- Joins a fixed cable pipe to the inner side of a plate on which a folding arch pivots. Up to three cables, 5 to 6 mm thick, pass through.
- Datum: the pivot's axis and the plate's inner face.
- The plate is 4 mm thick, with four 6.6 mm holes on a 102 mm circle. M6 x 16 screws come through them from outside, first through the pivot's own 6 mm flange.
- The steel pipe, 48.3 mm outside, lies on the axis and ends 10 mm short of the plate.
- The pivot's plastic bush, 44 mm outside, comes through the plate and stands 2 mm past its inner face.
- Railing tubes leave a radius of 90 mm free.
- The arch tilts the pivot with about 32 N m on rough ground, which these screws must hold.
- Two per vehicle, 400 a year, outdoors.

The screws pass 10 mm of metal before they arrive, which leaves 6 mm. So the flange is 6 mm thick and tapped M6: six turns of thread, and no loose nuts behind the railing. The tilting moment pulls each screw with 32/(2 x 0.072) = 220 N, little for that thread in S235.

It is turned from bar, then drilled and tapped in a jig. At 126 mm diameter it leaves 9 mm outside the threads and stays well inside the free radius.

A 68 mm hub makes it 22 mm long in all. The pipe goes 12 mm into its bore and is welded at the hub's end. Such pipe may be 0.5 mm over its size, which is 48.8 mm, and a bore of 48.7 mm would be 0.1 mm too small for it. So the bore is 49 mm. It only centres the pipe: 0.7 mm of play over 11 mm lets it lean 3.6 degrees, so a jig holds it square for welding. The bore runs right through, with a chamfer at each end, and so clears the pivot's bush.

CAD program (OpenSCAD, mm):

```openscad
// Conduit flange.

$fn = 180;

PIPE = 48.3;

PIVOT_D = 126;
PIVOT_FLANGE_T = 6;
PIVOT_HUB_D = 68;
PIVOT_HUB_L = 22;
PIVOT_SCREWS = [for (k = [0:3]) 51 * [cos(45 + 90 * k), sin(45 + 90 * k)]];

SOCKET_BORE = PIPE + 0.7;  // the pipe may be 0.5 over its size

eps = 0.01;

// Upright round bars: holes, when they are taken away.
module drilled(points, d, low, high) {
    for (p = points)
        translate([p[0], p[1], low])
            cylinder(d = d, h = high - low);
}

// A round piece from its half section, as [diameter, z].
module turned(profile) {
    rotate_extrude()
        polygon([for (p = profile) [p[0] / 2, p[1]]]);
}

// A bore's half section with a lead-in at each end, from the top down.
function bore(d, low, high) =
    [[d + 2, high], [d, high - 1], [d, low + 1], [d + 2, low]];

SOCKET_OUTSIDE = [
    [PIVOT_D, 0],
    [PIVOT_D, PIVOT_FLANGE_T - 1],
    [PIVOT_D - 2, PIVOT_FLANGE_T],
    [PIVOT_HUB_D, PIVOT_FLANGE_T],
    [PIVOT_HUB_D, PIVOT_HUB_L - 2],
    [PIVOT_HUB_D - 4, PIVOT_HUB_L]
];

difference() {
    turned(concat(SOCKET_OUTSIDE, bore(SOCKET_BORE, 0, PIVOT_HUB_L)));
    drilled(PIVOT_SCREWS, 6, -eps, PIVOT_FLANGE_T + eps);
}
```
